- Job: the foot of a mixer grinder jar. It locks the jar into the motor unit and leads spills down the outside.
- Datum: underside of the jar's steel floor, on the axis. The floor is flat, about 104 mm across, with a rounded corner.
- Socket: 87.5 mm bore, 30 mm deep; the foot stands at -34. It takes three lugs at 0, 120 and 240 degrees, 22 mm wide, 3 mm high, reaching 92 mm across. The jar locks clockwise.
- Bearing housing: a 56 mm spigot, flush with the datum, must be centred. Its 68 mm flange lies from -4.5 to -7.5 and has three 3.2 mm notches in line with the lugs, open outward from 31.5 mm radius.
- An O-ring, 56 x 2.5 mm, lies on that flange round the spigot. It holds this part up against the floor when squeezed to 2.0 mm.
- Load: between housing and socket, 2 N m as it grinds and 4.8 N m as the jar is twisted by its handle (50 N at 95 mm from the axis).
- Mould slides run on machine axes only.
- Quantity: 200,000 a year.

An ABS moulding gives skirt, deck and lugs in one piece. The O-ring must end up 2.0 mm high on a flange at -4.5, so the deck's underside comes at -2.5 and the deck is 2.5 mm thick. Only rubber clamps it, so creep of the plastic can't slacken a screw.

A low wall closes the O-ring's groove and stops 0.4 mm short of the flange, so that it doesn't take the ring's load. Six small crush ribs in the 56.6 mm bore centre the spigot.

Three pegs drop into the flange's notches. At 4.8 N m each takes about 48 N, at 33 mm radius. With a lever of 3.5 mm that bends its 3 x 4.5 mm root to about 25 MPa, and ABS yields near 40. Ribs tie the deck to the skirt.

The skirt narrows to 86.4 mm at its foot, which gives draft and an easy entry. The lugs are ramped at the end that leads in a clockwise twist. A raised rim cups the floor's corner, so spills run down outside. Slides free the lugs.

The part in CadQuery (millimetres):

```python
"""Base."""

from math import atan2, cos, radians, sin, tan
import cadquery as cq

SHELL_T = 0.6
STEP_R, FLOOR_R = 60.7, 51.7  # inside
STEP_Z0 = 120.5
FLOOR_FILLET = 5
BASE_H, SKIRT_R, SKIRT_T, SKIRT_TAPER = 34, 43.2, 2.1, 0.4  # the skirt at its foot
DECK_T, CRADLE_R, CRADLE_Z = 2.5, 51.7, 1.3
RIBS, RIB_T, RIB_H, PEG_W, CRUSH_R = 6, 1.6, 9, 3, 0.8
LUG_R, LUG_W = 46, 22
LUGS, LUG_H, LUG_RAMP = 3, 3, 1
TABLE_D, TABLE_PLAY, NIP = 56, 0.6, 0.04  # the table is a spigot in the base's deck; NIP: how far it crushes the centring ribs
CORD, CORD_SQUEEZE, STOP_GAP = 2.5, 0.5, 0.4  # O-ring 56 x 2.5 round the spigot: it presses the deck against the floor
FLANGE_Z = -DECK_T - (CORD - CORD_SQUEEZE)
FLANGE_D = 68
WALL = 3
NOTCH_R = 31.5


bore, inside, rib_r = (TABLE_D + TABLE_PLAY) / 2, SKIRT_R - SKIRT_T, FLANGE_D / 2 + 1

# skirt under a flat deck, whose rim cups the shell's corner and leads spills down the outside
points = [
    (bore, CRADLE_Z),
    (CRADLE_R, CRADLE_Z),
    (CRADLE_R - 0.8, -DECK_T),
    (SKIRT_R + SKIRT_TAPER, -DECK_T),
    (SKIRT_R, -BASE_H),
    (inside, -BASE_H),
    (inside - SKIRT_TAPER, -DECK_T),
    (bore, -DECK_T),
]
section = cq.Sketch().polygon(points + points[:1])
for (x, z), radius in zip(points[2:7], [3, 1.5, 0.6, 0.6, 1]):
    section = section.reset().vertices(cq.selectors.NearestToPointSelector((x, z, 0))).fillet(radius)
section = section.reset()
base = cq.Workplane("XZ").placeSketch(section).revolve(360, (0, 0, 0), (0, 1, 0))

# the shell's floor and rounded corner, on its outer face
wall_angle = atan2(STEP_Z0 - SHELL_T, STEP_R - FLOOR_R)
corner_x = FLOOR_R - FLOOR_FILLET * tan(wall_angle / 2)
corner_r = FLOOR_FILLET + SHELL_T
shell = (
    cq.Workplane("XZ")
    .moveTo(0, 0)
    .lineTo(corner_x, 0)
    .threePointArc(
        (corner_x + corner_r * sin(radians(45)), corner_r * (1 - cos(radians(45)))),
        (corner_x + corner_r, corner_r),
    )
    .lineTo(0, corner_r)
    .close()
    .revolve(360, (0, 0, 0), (0, 1, 0))
)
base = base.cut(shell)

# crush ribs centre the housing's table in the deck
crush_ribs = (
    cq.Workplane("XY")
    .polarArray(TABLE_D / 2 - NIP + CRUSH_R, 180 / RIBS, 360, RIBS)
    .circle(CRUSH_R)
    .extrude(0.5 - DECK_T)
)
base = base.union(crush_ribs)

# a wall round the O-ring; it stands clear of the housing's flange, and meets it only if the base is wrenched
wall_z = FLANGE_Z + STOP_GAP
draft = (-DECK_T - wall_z) * tan(radians(1))
ring_wall = (
    cq.Workplane("XZ")
    .polyline([
        (NOTCH_R, -DECK_T),
        (NOTCH_R + RIB_T, -DECK_T),
        (NOTCH_R + RIB_T - draft, wall_z),
        (NOTCH_R + draft, wall_z),
    ])
    .close()
    .revolve(360, (0, 0, 0), (0, 1, 0))
)
base = base.union(ring_wall)

# ribs from deck to skirt; those behind the lugs end in a peg that keys into the housing's flange
ribs = (
    cq.Workplane("XY", origin=(0, 0, -DECK_T))
    .polarArray(rib_r, 0, 360, RIBS)
    .rect(inside + 0.5 - rib_r, RIB_T, centered=(False, True))
    .extrude(-RIB_H, taper=0.6)
)
pegs = (
    cq.Workplane("XY", origin=(0, 0, -DECK_T))
    .polarArray(NOTCH_R + 0.3, 0, 360, LUGS)
    .rect(rib_r + 1 - NOTCH_R, PEG_W, centered=(False, True))
    .extrude(FLANGE_Z - WALL + DECK_T, taper=1)
)
base = base.union(ribs).union(pegs)

# twist-lock lugs, ramped at the end that leads as the jar is turned clockwise
lug_ring = (
    cq.Workplane("XZ")
    .polyline([
        (SKIRT_R - SKIRT_T / 2, 0),
        (LUG_R - 0.1, 0),
        (LUG_R, LUG_H),
        (SKIRT_R - SKIRT_T / 2, LUG_H),
    ])
    .close()
    .revolve(360, (0, 0, 0), (0, 1, 0))
)
lug = (
    cq.Workplane("YZ")
    .polyline([
        (-LUG_W / 2, 0),
        (LUG_W / 2, 0),
        (LUG_W / 2, LUG_H),
        (-LUG_W / 4, LUG_H),
        (-LUG_W / 2, LUG_H - LUG_RAMP),
    ])
    .close()
    .extrude(LUG_R + 1)
    .intersect(lug_ring)
    .translate((0, 0, -BASE_H))
)
for i in range(LUGS):
    base = base.union(lug.rotate((0, 0, 0), (0, 0, 1), i * 360 / LUGS))

result = base
```
